A motor or a hand crank charges a circuit breaker's springs through a chain. This sprocket turns freely on the charging shaft and takes it along by a dog.

- Datum: the back face of the drive wheel on the same shaft, x away from it.
- Chain 06B (pitch 9.525, 5.72 mm between inner plates), centred at x = 3.5. Its plates are 8.2 mm high and reach 5.4 mm to either side. The driving sprocket has 19 teeth; the ratio is 2:1.
- The shaft is 25 mm. A bronze bush, 30 mm outside, runs on it. A circlip stands at x = 25.7.
- The dog has an 8 mm shank, 9 mm long, pressed in 47.4 mm from the axis. It pushes a pawl about 4 mm in front of the sprocket's face.
- Charging takes 55 N m: 0.95 kN in the chain and 1.26 kN on the dog.
- 10,000 slow turns, greased; 1,000 sprockets a year.

Twice 19 teeth makes 38, on a pitch circle of 115.3 mm. I turn the blank from C45, strong enough for the teeth without hardening at this slow speed, and mill the teeth.

The rim is 5 mm wide, to run between inner plates 5.72 mm apart, and tapers toward the tips so that the teeth enter the chain. The dog needs more: its 9 mm shank should be held over its whole length. Inside the chain the web is therefore 9 mm thick. It stops at a radius of 52.5 mm, 0.9 mm short of the chain's plates.

The dog is pushed in front of the sprocket's face, which tries to tilt it. A hub 24.5 mm long, nearly all the room up to the circlip, holds it square on the bush. It is 42 mm across, with a 30 mm bore.

Five 22 mm holes take 134 g out of the web. The dog's hole lies midway between two of them; in line with one it would break into it.

CAD program (FreeCAD, mm):

```python
"""Large sprocket, about the shaft's axis, x. The drive wheel's back face, the brief's datum, lies at x = 120.5."""

from math import atan2, cos, degrees, dist, pi, radians, sin

import FreeCAD as App
import Part
from FreeCAD import Vector

WORM_Z = 210
CHARGE = (100, 402)
HUB_D = 42
CHARGED = 190
PAWL_W = 12
PAWL_ANGLE = 360 - CHARGED
DOG_R = 47
CHAIN_X = 124
CHAIN_PITCH = 9.525
CHAIN_ROLLER_D = 6.35
SPROCKET_T = 5
TOOTH_TIP = 2
LARGE_TEETH = 38
WEB_HOLES, WEB_HOLE_D = 5, 22  # lighten the large sprocket
WORM_MODULE = 2.5
WORM_TEETH = 20
WORM_PITCH_D = 25
DRIVE = (55, WORM_Z - (WORM_MODULE * WORM_TEETH + WORM_PITCH_D) / 2)
ORIGIN = (0, 0)


def polar(centre, radius, angle):
    return centre[0] + radius * cos(radians(angle)), centre[1] + radius * sin(radians(angle))


def heading(start, end):
    return degrees(atan2(end[1] - start[1], end[0] - start[0]))


def swung(point, centre, angle):
    return polar(centre, dist(centre, point), heading(centre, point) + angle)


def pitch_radius(teeth):
    return CHAIN_PITCH / 2 / sin(pi / teeth)


CHAIN_ANGLE = heading(DRIVE, CHARGE)
SPROCKET_END = CHAIN_X + 22


def drill(diameter, start, end, centre=ORIGIN):
    """A cutter along x, 1 longer than the hole at both ends."""
    return Part.makeCylinder(diameter / 2, end - start + 2, Vector(start - 1, *centre), Vector(1, 0, 0))


def sprocket_teeth(teeth, start, end):
    """A roller's seat lies toward +y."""
    r, seat, step = pitch_radius(teeth), CHAIN_ROLLER_D / 2 + 0.15, 360 / teeth
    edges = []
    for k in range(teeth):
        at = k * step
        here, beyond = polar(ORIGIN, r, at), polar(ORIGIN, r, at + step)
        edges.append(Part.Arc(*[Vector(start, *polar(here, seat, at + side)) for side in (240, 180, 120)]).toShape())
        flanks = [
            polar(here, seat, at + 120),
            polar(ORIGIN, r + TOOTH_TIP, at + 0.45 * step),
            polar(ORIGIN, r + TOOTH_TIP, at + 0.55 * step),
            polar(beyond, seat, at + step + 240),
        ]
        edges += Part.makePolygon([Vector(start, *p) for p in flanks]).Edges
    return Part.Face(Part.Wire(edges)).extrude(Vector(end - start, 0, 0))


def tooth_profile(teeth):
    """The rim of a sprocket's blank, tapered so that the teeth enter the chain."""
    r, half = pitch_radius(teeth), SPROCKET_T / 2
    # each taper is 1 deep at the tooth tips, and the two meet beyond them
    return [(r - 2, CHAIN_X - half), (r - 2 + half * (TOOTH_TIP + 2), CHAIN_X), (r - 2, CHAIN_X + half)]


def corner_arc(centre, radius, angle):
    """A quarter circle in the blank's profile, with its middle at an angle from the radial direction."""
    points = [polar(centre, radius, angle + side) for side in (-45, 0, 45)]
    return Part.Arc(*[Vector(x, r, 0) for r, x in points]).toShape()


DOG_AT = swung((DOG_R, -PAWL_W / 2), ORIGIN, PAWL_ANGLE)

face, web, dog = CHAIN_X - SPROCKET_T / 2, 52.5, swung(DOG_AT, ORIGIN, -CHAIN_ANGLE)
hub = HUB_D / 2

# corners (radius, place along x), with the hub's root rounded by 2 and its end by 1
disc = [(0, face), *tooth_profile(LARGE_TEETH), (web, face + SPROCKET_T), (web, face + 9), (hub + 2, face + 9)]
profile = Part.Wire([
    *Part.makePolygon([Vector(x, r, 0) for r, x in disc]).Edges,
    corner_arc((hub + 2, face + 11), 2, 225),
    Part.makeLine(Vector(face + 11, hub, 0), Vector(SPROCKET_END - 1, hub, 0)),
    corner_arc((hub - 1, SPROCKET_END - 1), 1, 45),
    Part.makeLine(Vector(SPROCKET_END, hub - 1, 0), Vector(SPROCKET_END, 0, 0)),
    Part.makeLine(Vector(SPROCKET_END, 0, 0), Vector(face, 0, 0)),
])
blank = Part.Face(profile).revolve(Vector(0, 0, 0), Vector(1, 0, 0), 360)
sprocket = blank.common(sprocket_teeth(LARGE_TEETH, face - 1, SPROCKET_END + 1))

holes = [drill(30, face, SPROCKET_END), drill(8, face, SPROCKET_END, dog)]
for k in range(WEB_HOLES):
    centre = polar(ORIGIN, (web + HUB_D / 2) / 2, heading(ORIGIN, dog) + 360 * (k + 0.5) / WEB_HOLES)
    holes.append(drill(WEB_HOLE_D, face, SPROCKET_END, centre))

result = sprocket.cut(holes).removeSplitter()
Part.show(result)
```
